- Tyre for a driven wheel of a pool cleaner that works on tiles, liner and concrete under water.
- Datum: the wheel's outer face, on its axis; depths run inward.
- Rim: 160 mm in diameter, 24 deep, with 40 straight ribs, 3 wide and 5.5 high, from the outer face to 19 deep.
- The axle must stand 102.5 mm above the floor.
- The body's side wall is 26.5 deep. A cover on the wheel's face reaches to a 77.5 mm radius.
- Pull at the tread: 10 N, in both directions. Dry weight of the cleaner: 21 N on two wheels.
- It must not creep round or walk off the rim, yet the owner should be able to change it by hand.
- Chlorine and sun. 40,000 a year.

Grip under water needs edges that reach through the film, so the tread has 80 fins, 13 mm high, on a continuous band. They taper from 4 mm at the root to 2.8 mm at a round tip and bring the wheel to 205 mm. The tyre is 24.5 mm wide and keeps 4.5 mm from the body.

TPU stretches over the rim and wears well on concrete. Grooves inside take the 40 ribs. At 10 N the torque is 1.03 N m, only about 0.3 N on each rib, so the tyre can't creep. Above the ribs the band is still 4 mm thick.

Sideways, a lip closes the grooves at the outer face and stops the tyre moving inward. Small 0.9 mm beads snap behind every second rib and stop it moving outward. The beads are low enough to strip off the mould's core, and the owner can stretch the tyre off the same way.

The part in CadQuery (millimetres):

```python
"""Tyre. Along z from its inner side. Grooves take the ribs of the rim; a lip closes them outside, and beads snap behind every second rib."""

import cadquery as cq

DRAFT = 0.6
WHEEL_R = 102.5
HUB_X, HUB_W, RIM_R = 114.5, 24, 80
TYRE_X, TYRE_W, BAND_R = 116.5, 24.5, 89.5
FINS, FIN_ROOT, FIN_TIP = 80, 4, 2.8
RIBS, RIB_W, RIB_H, RIB_FROM, TYRE_BEAD = 40, 3, 5.5, 5, 0.9  # ribs on the rim that key the tyre


def round_z(body, count, start=0):
    shape = body.val()
    return cq.Workplane("XY").polarArray(0, start, 360, count).eachpoint(lambda loc: shape.moved(loc))


rib_from, rib_to = HUB_X + RIB_FROM - TYRE_X, HUB_X + HUB_W - TYRE_X
bore, top = RIM_R + 2.4, RIM_R + RIB_H


def groove(bead):
    points = [(RIM_R, -1), (top - bead + 0.1, -1)]
    if bead:
        points += [(top - bead, rib_from), (top, rib_from)]
    points += [(top, rib_to), (RIM_R, rib_to)]
    return cq.Workplane("XZ", origin=(0, RIB_W / 2, 0)).polyline(points).close().extrude(RIB_W)


fin_side = (
    cq.Workplane("XZ", origin=(0, FIN_ROOT, 0))
    .polyline([(BAND_R - 2, 0), (BAND_R, 0), (WHEEL_R + 0.2, 0.8), (WHEEL_R + 0.2, TYRE_W - 0.8), (BAND_R, TYRE_W),
               (BAND_R - 2, TYRE_W)])
    .close()
    .extrude(2 * FIN_ROOT)
    .edges("|Y and >X")
    .fillet(1.5)
)
one_fin = (
    cq.Workplane("XY", origin=(0, 0, TYRE_W / 2))
    .moveTo(BAND_R - 1, -FIN_ROOT / 2)
    .lineTo(WHEEL_R - FIN_TIP / 2, -FIN_TIP / 2)
    .threePointArc((WHEEL_R, 0), (WHEEL_R - FIN_TIP / 2, FIN_TIP / 2))
    .lineTo(BAND_R - 1, FIN_ROOT / 2)
    .close()
    .extrude(TYRE_W / 2, taper=DRAFT)
    .mirror("XY", (0, 0, TYRE_W / 2), union=True)
    .intersect(fin_side)
)

tyre = (
    cq.Workplane("XZ")
    .polyline([(bore + 0.25, 0), (BAND_R - 0.2, 0), (BAND_R, TYRE_W / 2), (BAND_R - 0.2, TYRE_W), (RIM_R + 1.5, TYRE_W),
               (RIM_R, rib_to), (bore, rib_to)])
    .close()
    .revolve(360, (0, 0, 0), (0, 1, 0))
    .union(round_z(one_fin, FINS))
    .cut(round_z(groove(TYRE_BEAD), RIBS // 2))
    .cut(round_z(groove(0), RIBS // 2, 360 / RIBS))
)

result = tyre
```
